Front body shell of an indoor toy robot, 200,000 a year. Datum: hip axis, middle plane, joint plane; (across, up) in mm.

- Rear shell: 2.3 x 16 screws from behind, entering 13.4, at (±28.4, 30.5) and (±9, -11.8).
- On the hip axis: leg journals Ø9 at ±18, lever sleeves Ø8.5 from ±6.2 to ±12. A foot push loads a sleeve with 182 N vertically, 135 N level.
- Link rod Ø3: 12 behind, 6.5 below; its slots open forward.
- Rocker post Ø5 on the middle plane, ending 19 ahead; rocker space 12 to 16 ahead, where its arms arch over ±5.7 to ±9.1, 2.8 up in the middle.
- Arm shafts Ø7, 43.3 up, bearings at ±21 and in the shoulder caps, whose domes take a 90 N pull on an arm; arm sockets are spheres R13.9 about (±33, 43.3).
- Neck Ø18 through the top, 56 up; the head turns ±20°. Under the top wall lie a 2 mm foam ring and the neck's Ø26 flange, 51.1 to 52.9 up, with a lug 6 wide reaching 17.5 out on each side: stop the lugs.
- Chest lens 51 wide, 5 to 43 up; pegs Ø2.4 at (±21, 34.5), (0, 8.2).
- Switch at (-27.6, 19), front face 6 behind: hold it in.
- Thighs start 22 out, reach 8 up; knees 18.5 out, below -9.

The front must close every bearing that the rear shell leaves open, and still show a clean chest. At 200,000 a year it is moulded in ABS, 1.8 mm thick, and drawn forward, so all webs and posts run that way.

- Two webs at ±7.4 close the sleeves' bearings. Tongues on them reach 3 mm past the joint, under the sleeves, and enter the slots through which the rod went in.
- Outer tongues end 0.1 mm from the rod and shut it in.
- A socket of 5.3 mm steadies the free end of the rocker's post, and a rib ties it to the floor.
- The screw posts are only 4.6 mm thick and cored down to the wall, to keep sink marks off the chest. That is why the screws are long.
- On a plain face the webs at ±7.4 and ±18 would show as sink marks below the lens, and those at ±21 above it. Their draft makes them 1.9 to 2.3 mm thick at the wall, where 1.8 mm bears about 1.1, and the 1.3 mm of the sunk flanks at ±18 only 0.8. So the outer face has a sunk line over the foot of each, 3 mm wide and 0.3 mm deep along the draw, to hide the marks; at ±21 it spares the raised dots. Beside the webs' feet the lines leave 1.5 mm of wall, and about 1.0 in the flanks.
- The rocker's socket, its rib and the rims of the cored screw posts have no such lines, though they too are 1.5 to 1.7 mm thick at the wall. Their marks are smaller, but may still show; if the first shots show them, a fine texture on the mould's outer face hides them.
- The lens lies in a shallow recess with 0.15 mm round it, on a ledge about 6 mm wide. Its pegs pass through 2.6 mm holes to flat seats for staking.
- A rib reaches back to the switch and keeps it in its pocket.

The part in CadQuery (millimetres):

```python
"""Torso front. Z counts from the floor, 69 below the hip axis; the chest faces -Y, and +X is the robot's left."""

import math
import cadquery as cq

WALL = 1.8
RIB = 1.3
DRAFT, RIB_DRAFT, SKIN_DRAFT = 1, 0.6, 2
RELIEF = 0.5
PAD = 0.8
PLAY = 0.2
SCREW_L = 8
LONG_SCREW_L = 16
PILOT_D = 1.8
CLEAR_D = 2.5
POST_D = 5
SPIGOT = 1
SLIM_POST_D = 4.6  # behind the chest, where the posts are cored down to the wall
STAKE_D = 2.4
HEAD_Z, SHOULDER_Z, HIP_Z = 163.5, 112.3, 69
LINK_OFFSET = (12, -6.5)  # from the hip axis to the link rod: behind, up
LINK_TOP = (LINK_OFFSET[0], HIP_Z + LINK_OFFSET[1])
NECK_TURN = 20
NECK_R, NECK_FLANGE_R, NECK_FOAM, NECK_LUG = 9, 13, 2, (17.5, 6)  # lugs: reach, width
NECK_RAMP = (1.3, 0.7)
CHEST = ((51.5, -11, 11, 10.5, 2.3), (54, -18.5, 18.5, 17.5, 2.4), (59, -24.5, 24.5, 23.5, 2.5), (68, -29, 29, 28, 2.7), (80, -32, 32, 30.8, 2.9),
         (95, -33.5, 33.5, 32, 3), (106, -33.5, 33.5, 30.3, 3), (114, -32.5, 32.5, 26.3, 3), (120, -30.5, 30.5, 21.6, 3), (125, -26.5, 26.5, 16.5, 3))
TORSO_TOP = CHEST[-1][0]
CAP_X, CAP_R, CAP_BAND = 33, 13.5, (36.5, 40.3, 108)  # band: from x, to x, above z
YOKE = ((0, 127), (31, 127), (31, 115.6), (25.5, 114.4), (18.5, 112.8), (13.6, 115.7), (0, 114.2))
COLLAR = ((0, 127), (19, 127), (15, 121.2), (0, 119.1))
DOT, DOT_D = (18.7, 116.9), 4.4
FLANK = ((36, 93.5), (28.5, 89.5), (23.5, 85), (20, 79), (18, 71), (14.3, 63.5), (7, 57), (0, 56))  # lower edge of the breastplate
SHIELD = ((0, 111.8), (11, 111), (20.5, 108.2), (24.3, 104), (25.5, 97.5), (23.5, 92.5), (17.5, 85.3), (10.8, 78.7), (5.3, 75.2), (0, 74))
SHIELD_SUNK = 0.6
SHIELD_LEDGE = 6
SHIELD_PEGS = ((21, 103.5, 23), (-21, 103.5, 23), (0, 77.2, 27))  # x, z, depth of the seat
SINK_LINE = (3, 0.3)  # hides the sink marks over the webs' feet: wide, deep
HIP_OPENING = ((17.6, 48), (17.8, 55), (19.6, 59.5), (21.6, 62), (22, 70), (25, 75), (31, 80.5), (42, 82), (42, 48))
TORSO_SCREWS = [(s * x, z) for s in (-1, 1) for x, z in ((28.4, 99.5), (9, 57.2))]
HIP_WEB_X, SHOULDER_WEB_X, WEB = 18, 21, 1.8
BAY_Z = 91.8
SWITCH_AT = (-27.6, 88)
SWITCH_Y = 6
HIP_D = 9
SLEEVE_D = 8.5
SLEEVE_SEAT_X, SLEEVE_SEAT_TOP = 7.4, 1.2  # the front half's web that closes the sleeve's bearing, and how far it rises past the hip
ROCKER_Y = 14
ROCKER_T = 3.6
ROD_D = 3
JOURNAL_D = 7


def even(rows, count):
    """Rows at even steps, on curves that pass through the given ones and never overshoot them."""
    steps = [math.hypot(b[0] - a[0], max(abs(v - u) for u, v in zip(a[1:4], b[1:4]))) for a, b in zip(rows, rows[1:])]
    rates = [[(v - u) / h for u, v in zip(a, b)] for a, b, h in zip(rows, rows[1:], steps)]
    slopes = [rates[0], *([2 * p * q / (p + q) if p * q > 0 else 0 for p, q in zip(a, b)] for a, b in zip(rates, rates[1:])), rates[-1]]
    out = []
    for i in range(count):
        s, k = i * sum(steps) / (count - 1), 0
        while k < len(steps) - 1 and s > steps[k]:
            s, k = s - steps[k], k + 1
        t, h = s / steps[k], steps[k]
        out.append([(1 + 2 * t) * (1 - t) ** 2 * a + t * (1 - t) ** 2 * h * p + t * t * (3 - 2 * t) * b + t * t * (t - 1) * h * q for a, b, p, q in zip(rows[k], rows[k + 1], slopes[k], slopes[k + 1])])
    return out


def grown(rows, grow, ends):
    """The rows of the surface that lies grow outside them; ends says how far the bottom and the top move out."""
    fine = even(rows, 60)
    low, high = rows[0][0] - ends[0], rows[-1][0] + ends[1]
    levels = sorted({low, high, *(r[0] for r in rows if low + 1.5 < r[0] < high - 1.5)})
    columns = []
    for i, way in ((1, -1), (2, 1), (3, 1)):
        line = []
        for a, r, b in zip([fine[0], *fine], fine, [*fine[1:], fine[-1]]):
            lean = math.atan2(way * (b[i] - a[i]), b[0] - a[0])
            z = r[0] - grow * math.sin(lean)
            if not line or z > line[-1][0]:
                line.append((z, r[i] + way * grow * math.cos(lean)))
        columns.append(line)
    columns.append([(r[0], r[4]) for r in fine])

    def value_at(line, z):
        k = min(max(sum(p[0] <= z for p in line), 1), len(line) - 1)
        (z0, a), (z1, b) = line[k - 1], line[k]
        return a + (b - a) * (z - z0) / (z1 - z0)

    return [(z, *(value_at(line, z) for line in columns)) for z in levels]


def arch(u0, u1, high, n, foot):
    """Points and end tangents of half a section: u0 to u1 wide at foot, rising to high with draft. n: 2 an ellipse, 3 full."""
    half, rise = (u1 - u0) / 2, high - foot
    lean = rise * math.tan(math.radians(SKIN_DRAFT))
    turns = [k * math.pi / 200 for k in range(201)]
    lifts = [math.sin(t) ** (2 / n) if 0 < k < 200 else 0 for k, t in enumerate(turns)]
    fine = [cq.Vector((u0 + u1) / 2 + (half - lean * r) * math.copysign(abs(math.cos(t)) ** (2 / n), math.cos(t)), foot + rise * r) for t, r in zip(turns, lifts)]
    run = [0]
    for a, b in zip(fine, fine[1:]):
        run.append(run[-1] + (b - a).Length)
    points = [fine[0]]
    for k in range(1, 10):
        s = run[-1] * k / 10
        i = sum(r <= s for r in run) - 1
        points.append(fine[i] + (fine[i + 1] - fine[i]) * ((s - run[i]) / (run[i + 1] - run[i])))
    points.append(fine[-1])
    return points, [cq.Vector(-lean, way * rise).normalized() * (run[-1] / 10) for way in (1, -1)]


def half_body(grow=0, ends=None, count=12):
    """Half of a smooth body, lofted up Z through the rows of CHEST (z, from, to, depth, n): from and to lie on the parting, depth is along -Y.
    grow moves its surface out; a body that is shrunk is a room, and reaches 1 past the parting. The flat ends have draft."""
    sections = []
    for k, (z, *size) in enumerate(even(grown(CHEST, grow, ends or (grow, grow)), count)):
        lean = math.tan(math.radians(DRAFT)) * (1 - 2 * k / (count - 1))
        points, ways = arch(*size, -1 if grow < 0 else 0)
        points = [cq.Vector(p.x, -p.y, z + lean * p.y) for p in points]
        ways = [cq.Vector(w.x, -w.y, lean * w.y) for w in ways]
        curve = cq.Edge.makeSpline(points, ways, parameters=list(range(len(points))), scale=False)
        sections.append(cq.Wire.assembleEdges([curve, cq.Edge.makeLine(points[-1], points[0])]))
    return cq.Workplane(obj=cq.Solid.makeLoft(sections))


def gathered(*bodies):
    """The solids of all the bodies on one stack."""
    return cq.Workplane("XY").newObject([solid for body in bodies for solid in body.solids().vals()])


def stud(at, d, low, high, draft=0):
    """A round along -Y, of diameter d at low; with draft it widens toward high."""
    base, way, length = cq.Vector(at[0], -low, at[1]), cq.Vector(0, math.copysign(1, low - high), 0), abs(high - low)
    if not draft:
        return cq.Workplane(obj=cq.Solid.makeCylinder(d / 2, length, base, way))
    return cq.Workplane(obj=cq.Solid.makeCone(d / 2, d / 2 + length * math.tan(math.radians(draft)), length, base, way))


def flipped(points):
    return [(-u, v) for u, v in points]


def symmetric(half):
    """Both sides of an outline that starts and ends on the middle line."""
    return [*half, *flipped(half[-2:0:-1])]


def stepped_posts(places, high=45):
    """Pairs of slim posts for long screws: a clearance bore, and under it the pilot hole."""
    neck = LONG_SCREW_L - SCREW_L - SPIGOT
    pilot_d = PILOT_D + 10 * math.tan(math.radians(RIB_DRAFT))  # at its size 3 in from the mouth
    posts = []
    for at in places:
        if at[0] > 0:
            bore = stud(at, CLEAR_D, neck, -2, RIB_DRAFT).union(stud(at, pilot_d, neck - 2, neck + LONG_SCREW_L, -RIB_DRAFT))
            posts.append(stud(at, SLIM_POST_D, -SPIGOT, high, RIB_DRAFT).cut(bore).mirror("YZ", union=True))
    return gathered(*posts)


def rib(u0, u1, v0, v1, low=-2, high=45):
    """True at low, it widens toward high."""
    wider = 2 * (high - low) * math.tan(math.radians(RIB_DRAFT))
    return (
        cq.Workplane("ZX", origin=((u0 + u1) / 2, -high, (v0 + v1) / 2))
        .rect(v1 - v0 + wider, u1 - u0 + wider)
        .extrude(high - low, taper=RIB_DRAFT)
    )


def web_pair(x, thickness, z0, z1, **span):
    return rib(x - thickness / 2, x + thickness / 2, z0, z1, **span).mirror("YZ", union=True)


NECK_FLANGE_TOP = TORSO_TOP - WALL - 0.65 * NECK_FOAM - HEAD_Z  # squeezes the foam ring by a third
NECK_LEVEL = HEAD_Z + NECK_FLANGE_TOP
WEB_FOOT, ROD_SLOT_Z = 58.6, LINK_TOP[1] - (ROD_D + PLAY) / 2
ROCKER_FACES = (ROCKER_Y - ROCKER_T / 2 - PLAY, ROCKER_Y + ROCKER_T / 2 + PLAY)  # between which the rocker turns


def shield_outline(grow=0):
    """Points of a closed spline that lies grow outside the shield's rim."""
    rim = cq.Edge.makeSpline([cq.Vector(*at) for at in symmetric(SHIELD)], periodic=True)
    points = []
    for k in range(48, 0, -1):
        at, way = rim.positionAt(k / 48), rim.tangentAt(k / 48)
        points.append((at.x - way.y * grow, at.y + way.x * grow))
    return points


def caps(grow=0):
    """Spheres with their poles on X."""
    plane = cq.Plane((0, 0, SHOULDER_Z), (0, 0, 1), (1, 0, 0))
    return cq.Workplane(plane).pushPoints([(0, 0, -CAP_X), (0, 0, CAP_X)]).sphere(CAP_R + grow, combine=False)


def hip_openings():
    low, high = -2, 45
    corners = cq.Face.makeFromWires(cq.Wire.makePolygon([cq.Vector(z, x) for x, z in HIP_OPENING], close=True))
    outline = corners.fillet2D(1.5, corners.Vertices()).outerWire()
    wide = outline.offset2D((high - low) * math.tan(math.radians(DRAFT)), "intersection")[0]
    return (
        cq.Workplane("ZX", origin=(0, -high, 0))
        .placeSketch(cq.Sketch().face(wide))
        .extrude(high - low, taper=DRAFT)
        .mirror("YZ", union=True)
    )


def torso_bores():
    """The seats of the neck and of the shoulder cranks, half in each shell."""
    neck = cq.Workplane("XY", origin=(0, 0, TORSO_TOP - WALL - 1.5)).circle(NECK_R + PLAY / 2).extrude(WALL + 1.51)
    cranks = cq.Workplane("YZ", origin=(-50, 0, SHOULDER_Z)).circle((JOURNAL_D + PLAY) / 2).extrude(100)
    return gathered(neck, cranks)


def neck_ramp():
    """Under the top wall, along the parting and round the neck's seat."""
    (run, rise), under, bore = NECK_RAMP, TORSO_TOP - WALL, NECK_R + PLAY / 2
    reach = NECK_FLANGE_R + 0.2
    edge = (
        cq.Workplane("YZ", origin=(-reach, 0, under))
        .polyline([(run / 2, -rise / 2), (-1.5 * run, -rise / 2), (run / 2, 1.5 * rise)])
        .close()
        .extrude(2 * reach)
    )
    seat = (
        cq.Workplane("XZ", origin=(0, 0, under))
        .polyline([(0, -0.4 * rise), (bore + 1.4 * run, -0.4 * rise), (bore - 0.2 * run, 1.2 * rise), (0, 1.2 * rise)])
        .close()
        .revolve(360, (0, 0, 0), (0, 1, 0))
    )
    return edge.union(seat)


def neck_stops():
    """Two ribs under the top wall, cut where the neck's lugs meet them."""
    sweep = (
        cq.Workplane("XY", origin=(0, -NECK_LUG[1] / 2, NECK_LEVEL - 10))
        .box(30, 20, 20, centered=False)
        .rotate((0, 0, 0), (0, 0, 1), -NECK_TURN)
    )
    stop = rib(NECK_FLANGE_R + 0.5, NECK_FLANGE_R + 0.5 + RIB, NECK_LEVEL - WALL + 0.3, TORSO_TOP).cut(sweep)
    return stop.mirror("YZ", union=True)


def bearing_webs(x, thickness, z0, z1):
    """Their edges on the parting are chamfered, and lead in between a limb's collars."""
    nose = cq.Workplane("ZX", origin=(x, -0.6, (z0 + z1) / 2)).rect(z1 - z0, thickness).extrude(0.7, taper=27)
    return rib(x - thickness / 2, x + thickness / 2, z0, z1, low=0.6).union(nose).mirror("YZ", union=True)


def torso_half(*inside):
    """The shell with its shoulder caps, bearing webs, hip openings and the neck's seat."""
    side = cq.Workplane("XZ", origin=(0, 0, 115)).rect(120, 50).extrude(40)
    hip_webs = bearing_webs(HIP_WEB_X, WEB - 0.05, WEB_FOOT, HIP_Z + 11)
    shoulder_webs = bearing_webs(SHOULDER_WEB_X, WEB - 0.15, SHOULDER_Z - 6, TORSO_TOP)
    x0, x1, z0 = CAP_BAND
    bands = (
        cq.Workplane("XZ", origin=((x0 + x1) / 2, -1.5, (z0 + 130) / 2))
        .rect(x1 - x0, 130 - z0)
        .extrude(18.5)
        .edges("|Y")
        .fillet(1)
        .cut(caps(-RELIEF))
        .mirror("YZ", union=True)
    )
    hip_bores = (
        cq.Workplane("YZ", origin=(HIP_WEB_X - 3, 0, HIP_Z))
        .circle((HIP_D + PLAY) / 2)
        .extrude(6)
        .mirror("YZ", union=True)
    )
    room = half_body(-WALL).union(caps(-WALL)).cut(gathered(hip_webs, shoulder_webs, neck_stops(), *inside))
    return (
        half_body()
        .union(side.intersect(caps()))
        .cut(room)
        .cut(gathered(bands, hip_openings(), torso_bores(), neck_ramp(), hip_bores))
    )


def sink_lines(skin, x, z0, z1):
    """What a pair of sunk lines takes out of a skin, over the feet of the webs at x."""
    width, depth = SINK_LINE
    return (
        cq.Workplane("XZ", origin=(0, -8, (z0 + z1) / 2))
        .pushPoints([(-x, 0), (x, 0)])
        .rect(width, z1 - z0)
        .extrude(37)
        .cut(skin.translate((0, depth, 0)))
    )


def make_torso_front():
    peg_seats = [stud((x, z), POST_D, seat, 45, DRAFT) for x, z, seat in SHIELD_PEGS]
    keeper = (SWITCH_AT[0] - 0.7, SWITCH_AT[1] - 2.5, SWITCH_AT[1] + 3.5)  # holds the switch in its pocket
    rocker_socket = (
        stud((0, HIP_Z), POST_D + 3, ROCKER_FACES[1], 45, RIB_DRAFT)
        .union(rib(-RIB / 2, RIB / 2, 56, HIP_Z, low=ROCKER_FACES[1] + 1))
        .cut(stud((0, HIP_Z), POST_D + 0.3, ROCKER_Y, 46, -RIB_DRAFT))
    )
    sleeve_bed = HIP_Z - (SLEEVE_D + PLAY) / 2
    sleeve_room = (
        cq.Workplane("YZ", origin=(-12, 0, HIP_Z))
        .circle((SLEEVE_D + PLAY) / 2)
        .extrude(24)
        .union(cq.Workplane("XY", origin=(-12, -0.2, sleeve_bed + 0.02)).box(24, 4.2, HIP_Z + 6 - sleeve_bed - 0.02, centered=False))
    )
    sleeve_seats = web_pair(SLEEVE_SEAT_X, WEB - 0.2, WEB_FOOT, HIP_Z + SLEEVE_SEAT_TOP).cut(sleeve_room)  # close the hips' inner bearings
    ties = [rib(x - RIB / 2, x + RIB / 2, z - 6, z - 1.9, low=0.3) for x, z in TORSO_SCREWS if z < BAY_Z]  # from the lower posts to the floor
    yoke = cq.Workplane("XZ", origin=(0, 1, 0)).polyline(symmetric(YOKE)[1:]).close().extrude(46)
    collar = cq.Workplane("XZ", origin=(0, -10, 0)).polyline(symmetric(COLLAR)[1:]).close().extrude(35)
    pads = [(yoke, PAD, 0.6), (collar, 2 * PAD, 0.3), *((stud(at, DOT_D, 10, 45), 2 * PAD, 0.3) for at in (DOT, *flipped([DOT])))]
    sleeve_line = (SLEEVE_SEAT_X, WEB_FOOT - 3, HIP_Z + SLEEVE_SEAT_TOP + 0.8)  # runs out into the flank
    hip_line = (HIP_WEB_X, WEB_FOOT - 0.6, HIP_Z + 11.6)
    shoulder_line = (SHOULDER_WEB_X, SHOULDER_Z - 6.5, TORSO_TOP - WALL)  # starts under the lens

    front = torso_half(stepped_posts(TORSO_SCREWS), *peg_seats, rocker_socket, rib(-36, *keeper, low=-SWITCH_Y), sleeve_seats, *ties)
    front = front.union(gathered(stepped_posts(TORSO_SCREWS, high=0), rib(keeper[0] - RIB, *keeper, low=-SWITCH_Y, high=0)))
    front = front.union(web_pair(HIP_WEB_X, WEB - 0.4, ROD_SLOT_Z + 0.2, ROD_SLOT_Z + ROD_D, low=(ROD_D + PLAY) / 2 - LINK_TOP[0], high=0.7))  # tongues that shut the link rod in
    front = front.union(web_pair(SLEEVE_SEAT_X, WEB - 0.3, ROD_SLOT_Z + 0.1, sleeve_bed - 0.02, low=-3, high=0))  # and those that carry the levers' sleeves
    chest = half_body()
    front = front.cut(gathered(*(sink_lines(chest, *line) for line in (sleeve_line, hip_line, shoulder_line))))

    core = gathered(half_body(-RELIEF), caps(-RELIEF))
    for outline, height, drop in pads:
        skin = half_body(height, (0, -drop))
        lines = [sink_lines(skin, *shoulder_line)] if height == PAD else []  # they cross the yoke, and spare the dots
        front = front.union(skin.intersect(outline).cut(gathered(core, *lines)))

    sunk = half_body(-RELIEF, (1, 1))
    flanks = (
        cq.Workplane("XZ", origin=(0, 0.5, 0))
        .spline([*FLANK, *flipped(FLANK[-2::-1])])
        .lineTo(-36, 45)
        .lineTo(36, 45)
        .close()
        .extrude(45.5)
        .cut(sunk.cut(sink_lines(sunk, *hip_line)))  # the hips' lines go on in the flanks
    )
    shield_seat = (
        cq.Workplane("XZ", origin=(0, -15, 0))
        .spline(shield_outline(0.15), periodic=True, makeWire=True)
        .extrude(30)
        .cut(half_body(-SHIELD_SUNK - 0.06))
    )
    shield_window = (
        cq.Workplane("XZ", origin=(0, -20, 0))
        .spline(shield_outline(-SHIELD_LEDGE), periodic=True, makeWire=True)
        .extrude(25)
    )
    stakes = gathered(*(stud((x, z), STAKE_D + PLAY, seat - 1, 45) for x, z, seat in SHIELD_PEGS))
    return front.cut(flanks).cut(shield_seat).cut(shield_window).cut(stakes)


result = make_torso_front()
```
